The rotating end plate of a drone's outrunner motor joins three things: shaft, magnet ring and propeller. It turns at up to 5,000 rpm, passes 1.6 N·m, and takes 45 N of thrust from the propeller toward the motor.

Let z = 0 be the face of the shaft's 10 mm collar, with z growing toward the propeller. The shaft beyond the collar is 8.004 mm in diameter and 8 mm long. The magnet ring is 64 mm inside and 67 mm outside, and ends at z = 2, where it is glued to this part. Its magnets start at z = -1, 30.3 mm from the axis, and clear the stator by only 0.3 mm. The windings reach z = 0.8 between radii of 19.6 and 29.1 mm; nearer the axis, the fixed parts end at z = -1.

The propeller's hub is a 3 mm plate lying at z = 5.5, with a 13 mm centre hole and two 3.3 mm holes 11.5 mm either side of the axis. Air should pass through, and rain must drain. 80,000 a year.

The 0.3 mm air gap decides how this is made. I die-cast it in A380, then turn the shaft bore and the magnet ring's spigot in one chucking, so that they share an axis.

The bore is 7.98 mm, a press fit of 0.024 mm. It runs through a central boss whose face bears on the shaft's collar, so the 45 N goes straight into the collar and does not load the press fit.

From the boss a 2 mm disc reaches out to the magnet ring. It carries only the ring and its torque, so it can be thin and have eight 8 mm holes for air and water. Its inner face is at z = 2, 1.2 mm clear of the windings. The spigot is 63.96 mm across and enters the ring by 2.5 mm.

A short pilot centres the propeller. Two M3 threads run through thickened columns; at 11.5 mm radius the torque puts 1.6 / 0.023 = 70 N on each screw.

The model, in CadQuery:

```python
"""Motor bell. Here z grows away from the propeller, and the face of the shaft's collar is at z = -48."""

import cadquery as cq

POD_D = 67
BELL_Z = -52
IRON_BORE = 64
BELL_BORE = 7.98
SHAFT_Z = (-56, -33.5)
SHAFT_COLLAR_Z = -48
HUB_PILOT = 13
HUB_Z = -53.5
HUB_SCREWS = [(0, y) for y in (-11.5, 11.5)]
HUB_SCREW_D = 3
BELL_RIM_Z, BELL_SPIGOT_Z = BELL_Z + 2, BELL_Z + 4.5


def level(z):
    return cq.Workplane("XY", origin=(0, 0, z))


def make_motor_bell():
    r, bore, spigot, nose = POD_D / 2, BELL_BORE / 2, IRON_BORE / 2 - 0.02, SHAFT_COLLAR_Z
    bell = (
        cq.Workplane("XZ")
        .polyline([
            (bore, SHAFT_Z[0]), (HUB_PILOT / 2 - 0.2, SHAFT_Z[0]), (HUB_PILOT / 2 - 0.1, HUB_Z), (16, HUB_Z),
            (17.5, BELL_Z), (r - 1, BELL_Z), (r, BELL_Z + 1), (r, BELL_RIM_Z),
            (spigot, BELL_RIM_Z), (spigot, BELL_SPIGOT_Z), (30.4, BELL_SPIGOT_Z), (30.1, BELL_RIM_Z),
            (7.5, BELL_RIM_Z), (7, nose), (bore + 0.3, nose), (bore, nose - 0.3),
        ])
        .close()
        .revolve(360, (0, 0, 0), (0, 1, 0))
    )
    # drafted bosses for the hub screws
    bosses = level(BELL_RIM_Z).pushPoints(HUB_SCREWS).circle(3.5).extrude(nose - BELL_RIM_Z, taper=5)
    bell = bell.union(bosses)
    # cooling and drain holes
    vents = level(BELL_Z).polarArray(23.5, 22.5, 360, 8).circle(4).extrude(BELL_RIM_Z - BELL_Z, taper=5)
    bell = bell.cut(vents)
    # tapped holes, right through the bosses
    return bell.copyWorkplane(level(HUB_Z)).pushPoints(HUB_SCREWS).circle(HUB_SCREW_D / 2).cutThruAll()


result = make_motor_bell()
```
